Cold air is heavy and would run out through the floor drain of our cryostat chamber. A loose plug has to close that drain in use and come out by hand for thawing.

The drain is a 12 mm hole in a stainless floor 1.2 mm thick. Below it, on the same axis, a tube of 12.7 mm bore runs down for 70 mm. The floor slopes 2° and the hole is square to it. Nothing presses the plug down but its own weight, and it must not float when melt water stands over it. A perfect seal isn't needed.

Users reach down for it from above, often in gloves. The temperature goes from -35 °C to 30 °C, and the plug must not seize in the hole at either end. It meets water and 70% ethanol. Make 150 a year.

A plain turned piece does this, with no seal to harden in the cold. Acetal takes water and ethanol, and at 1.4 times the density of water it stays down when flooded.

The spigot is 11.8 mm in diameter, 0.1 mm clear all round in the 12 mm hole. From 30 to -35 °C it shrinks by about 11.8 x 0.00011 x 65 = 0.08 mm and the steel hole by 0.01 mm, so it loosens slightly instead of seizing. That holds only while it is dry: water left in the gap or under the head after thawing freezes and grips the plug. Plug and hole must be wiped dry before the chamber is cooled again; a plug that has frozen in comes free once the floor has thawed. It is 14 mm long and reaches almost 13 mm into the tube, which keeps the plug from tipping over. Its last 2 mm taper to 10 mm to find the hole.

The head is 19.05 mm across, a stock bar size. Its flat shoulder covers the hole's edge by 3.5 mm all round, and that face closes the drain. The head stands 50 mm high, enough for gloved fingers to grip.

The part in FreeCAD (millimetres):

```python
"""Drain plug. A plain turned piece."""

import FreeCAD as App
import Part
from FreeCAD import Vector


def turned(profile):
    """A (diameter, z) profile revolved about z."""
    points = [Vector(d / 2, 0, z) for d, z in profile]
    face = Part.Face(Part.makePolygon(points + points[:1]))
    return face.revolve(Vector(0, 0, 0), Vector(0, 0, 1), 360)


DRAIN_PLUG = [(0, -14), (10, -14), (11.8, -12), (11.8, 0), (19.05, 0), (19.05, 49), (17, 50), (0, 50)]

result = turned(DRAIN_PLUG)
Part.show(result)
```
